This part ties the tops of a gantry's two uprights together and carries the bullet feeder.

Datum: middle of the bar's underside, x right, z up. The uprights are aluminium, with 20 × 20 mm webs centred at x ±149 and an M5 thread in the middle of each top. They must be joined metal to metal.

Other pieces attach with their own thread-forming screws:
- feeder post, from the rear: 4.2 mm screws at x 31 and 83, z 10
- corner caps, from the rear: 2.9 mm screws at x ±128, z 4.5 and 12
- tube rack, from above: 3.5 mm screws at x -100 and -24, on a face at z 20.

The caps and the post are shaped for a bar 20 mm deep. The feeder with its bullets weighs 2.5 kg and sits at x 57. Yearly need: 100.

A 20 × 20 mm square tube matches the uprights' webs and gives flat faces for everything that screws on. Solid bar would be heavier for no use. With I = (20⁴ − 16⁴)/12 = 7,870 mm⁴, the feeder's 24.5 N at x 57 bends it with 1.6 N m, about 2 MPa.

The wall is 2 mm, which gives the thread-forming screws metal to bite in. I saw the tube to 318 mm, so it ends flush with the outer sides of the webs, and drill it. 6063-T6 is the usual alloy for such tube, and it is anodised black.

The M5 screws must clamp only the lower wall, or they would crush the tube. So the lower wall has 5.5 mm holes, and above them the upper wall has 12.5 mm holes that let screw head, washer and key through.

CAD program (CadQuery, mm):

```python
"""Top bar."""

import cadquery as cq

CLEAR = {2: 2.4, 2.2: 2.6, 2.9: 3.3, 3: 3.4, 3.5: 4, 4: 4.5, 4.2: 4.7, 5: 5.5}
PILOT = {2.2: 1.75, 2.9: 2.3, 3.5: 2.8, 4.2: 3.4}  # for screws that form their own thread
PROFILE = 20
POST_X = 149
BAR_LENGTH, BAR_WALL = 318, 2
BAR_ACCESS = 12.5
CAP_FIXINGS = [(-21, 4.5), (-21, 12)]
RACK_SCREWS = (-100, -24)
BOWL_AT = (57, -3, 590)
POST_BAR_SCREWS = (-26, 26)
STANDING = (True, True, False)

BAR_RACK_HOLES = [(x, 0) for x in RACK_SCREWS]
BAR_CAP_HOLES = [(side * (POST_X + x), z) for side in (-1, 1) for x, z in CAP_FIXINGS]
BAR_POST_HOLES = [(BOWL_AT[0] + x, PROFILE / 2) for x in POST_BAR_SCREWS]

bottom = cq.Workplane("XY")
top = cq.Workplane("XY", origin=(0, 0, PROFILE))
back = cq.Workplane("XZ", origin=(0, PROFILE / 2, 0))

inside = cq.Workplane("XY", origin=(0, 0, BAR_WALL)).box(
    BAR_LENGTH, PROFILE - 2 * BAR_WALL, PROFILE - 2 * BAR_WALL, centered=STANDING
)

bar = (
    cq.Workplane("XY")
    .box(BAR_LENGTH, PROFILE, PROFILE, centered=STANDING)
    .edges("|X")
    .fillet(0.5)
    .cut(inside)
)
bar = (
    bar.copyWorkplane(top)
    .pushPoints([(-POST_X, 0), (POST_X, 0)])
    .circle(BAR_ACCESS / 2)
    .cutBlind(-BAR_WALL)
)
bar = (
    bar.copyWorkplane(bottom)
    .pushPoints([(-POST_X, 0), (POST_X, 0)])
    .circle(CLEAR[5] / 2)
    .cutBlind(BAR_WALL)
)
bar = bar.copyWorkplane(top).pushPoints(BAR_RACK_HOLES).circle(PILOT[3.5] / 2).cutBlind(-BAR_WALL)
bar = bar.copyWorkplane(back).pushPoints(BAR_POST_HOLES).circle(PILOT[4.2] / 2).cutBlind(BAR_WALL)
bar = bar.copyWorkplane(back).pushPoints(BAR_CAP_HOLES).circle(PILOT[2.9] / 2).cutBlind(BAR_WALL)

result = bar
```
